- Closes the top of a frame post in a driverless carrier and gives the removable load deck a place to be screwed down.
- Below: an upright square steel tube, 30 × 30 mm with 2 mm walls, joined for good. Its lower end is already closed by the frame.
- Above: the flat underside of a deck beam, 40 mm wide and centred on the post. It has two 8 mm holes, 46 mm apart along the beam and symmetrical about the post's axis. M6 screws come down through them and reach 6.4 mm below the beam.
- Load: up to 1,300 N downward from the laden deck. When the whole carrier is lifted by its deck, up to 380 N upward.
- The frame is coated after joining. Fitters take the deck off for repairs, with access from above only.
- 800 a year.

The screws can be reached only from above, so the cap itself has to hold the threads. It is 6 mm S235 plate, laser cut, which gives an M6 screw a full diameter of thread and welds to the post.

The plate is 66 × 40 mm. Its width matches the beam and leaves a 5 mm ledge on each side of the 30 mm post for a fillet weld. Its length puts the threads 23 mm from the middle, 8 mm outside the post's wall, so the screw ends pass beside the tube and the weld has room. Beyond each thread's centre 10 mm of plate remains.

An 8 mm hole in the middle vents the post, which would otherwise be sealed while the cap is welded on. The threads are tapped after welding, so heat can't distort them. The corners have a 5 mm radius.

CAD program (build123d, mm):

```python
"""Post cap."""

from build123d import *

PLATE = 6
AIR_HOLE = 4
CAP, CAP_PITCH = (66, 40), 46


def grid(pitch_x, pitch_y, x=0, y=0):
    """The corners of a rectangle about (x, y), or the ends of a line if one pitch is 0."""
    return [(x + dx, y + dy) for dx in sorted({-pitch_x / 2, pitch_x / 2}) for dy in sorted({-pitch_y / 2, pitch_y / 2})]


with BuildPart() as cap:
    with BuildSketch():
        RectangleRounded(*CAP, 5)
        Circle(AIR_HOLE, mode=Mode.SUBTRACT)
    extrude(amount=PLATE)
    with Locations(*grid(CAP_PITCH, 0)):
        Hole(6 / 2)

result = cap.part
```
